- Sits between the inner rings of two ball bearings in a propeller motor and turns with them.
- The bearings are 10 x 22 x 6. Their inner rings are 13.8 outside, and their outer rings 14.4 inside.
- The outer rings rest against shoulders in the housing that are 22 apart. The bore between these shoulders is 19.
- A 9.99 shaft slides through by hand, after both bearings are in and the spacer can no longer be reached.
- An end screw then clamps rings and spacer together with about 3 kN. No clamping force may pass through the balls.
- 160 a year, in a clean, dry housing.

Length is what matters here. If the spacer were shorter than the shoulders' distance, the screw would draw the inner rings together and load the balls. The bearings' end play is only a few hundredths, so 22 with an ordinary ±0.1 won't do. Each spacer is faced to the distance measured in its own housing, 22 as drawn, and may be 0 to 0.02 over but never under. The 3 kN then shortens it by about 0.013, which the play takes up.

The tube is 13.5 outside, which stays on the inner rings and clear of the outer ones. The bore of 10.1 lets the shaft through freely. The chamfered end still has 46 mm², so 3 kN makes 65 MPa, which 6061 takes easily.

The shaft arrives last, and a loose spacer would drop to one side and block it. A collar in the middle, 18.4 across and 4 wide, keeps it within 0.3 of the housing's axis. The 0.5 chamfers in the bore then guide the shaft in. Once clamped, the collar runs clear of the housing.

It is turned from bar and parted off, then turned from the other end and faced to length.

The model, in FreeCAD:

```python
"""Bearing spacer. Faced to the distance between the housing's shoulders. Its collar centres it in the housing until the shaft goes in."""

import FreeCAD as App
import Part
from FreeCAD import Vector

POST_H = 41
BEARING_W = 6
BEARING_Z = (7, POST_H - BEARING_W)
SPACER_D, SPACER_BORE, SPACER_COLLAR = 13.5, 10.1, (18.4, 4)  # between the inner rings
SPACER_L = BEARING_Z[1] - BEARING_Z[0] - BEARING_W
LEAD_IN = 0.5


def half_section(*points):
    """A profile of (radius, z) points, to be revolved about Z."""
    corners = [Vector(radius, 0, z) for radius, z in points]
    return Part.Face(Part.makePolygon(corners + corners[:1]))


r, bore, c, (collar, width) = SPACER_D / 2, SPACER_BORE / 2, LEAD_IN, SPACER_COLLAR
low, high = (SPACER_L - width) / 2, (SPACER_L + width) / 2
spacer = half_section(
    (bore + c, 0), (r, 0), (r, low), (collar / 2, low), (collar / 2, high), (r, high), (r, SPACER_L), (bore + c, SPACER_L), (bore, SPACER_L - c), (bore, c)
).revolve(Vector(0, 0, 0), Vector(0, 0, 1), 360)

result = spacer
Part.show(result)
```
